- Holds a corner of a quadcopter's battery deck above an arm.
- The arm's top face and the deck's underside are 25 mm apart. An M3 screw comes up 6 mm past the arm's face, and another comes down 5 mm past the deck's.
- Motor wires pass on both sides; the nearest face is 4.2 mm from the post's axis.
- At full thrust the arm bends, and its face tilts by 0.6° under the post. The deck holds the top in place sideways but lets it turn.
- Outdoor use.
- 4,000 a year.

The tilt matters more than the weight above. With the foot turned through 0.0105 rad and the top held sideways, the surface stress is 3 x E x angle x radius / length. At 5 mm diameter in aluminium that is 3 x 69,000 x 0.0105 x 2.5 / 25 = 217 MPa, below the yield of 276. At 7 mm it would be about 304 MPa and the post would yield, so slimmer is safer here.

Five millimetres still leaves 1 mm of wall round an M3 thread, and clears the wires by 1.7 mm.

The post is turned from bright 6061-T6 bar and anodised. A 2.5 mm core hole runs right through. Each end is tapped 8 mm deep, beyond the reach of either screw, and has a 0.3 mm chamfer. Both ends are alike, so it can't be fitted upside down.

The part in OpenSCAD (millimetres):

```openscad
// Post.

$fn = 96;

POST_L = 25;
POST_D = 5;
POST_THREAD = 8;
POST_CHAMFER = 0.3;
M3_CORE = 2.5;
length = POST_L;
eps = 0.01;

// Cylinder standing on z = 0, chamfered at both ends
module chamfered_cylinder(d, h, c) {
    rotate_extrude()
        polygon([
            [0, 0],
            [d / 2 - c, 0],
            [d / 2, c],
            [d / 2, h - c],
            [d / 2 - c, h],
            [0, h]
        ]);
}

module post() {
    difference() {
        chamfered_cylinder(POST_D, length, POST_CHAMFER);
        translate([0, 0, -eps])
            cylinder(h = length + 2 * eps, r = M3_CORE / 2);
        for (z = [0, length])
            translate([0, 0, z])
                cylinder(h = 2 * POST_THREAD, r = 3 / 2, center = true);  // M3
    }
}

post();
```
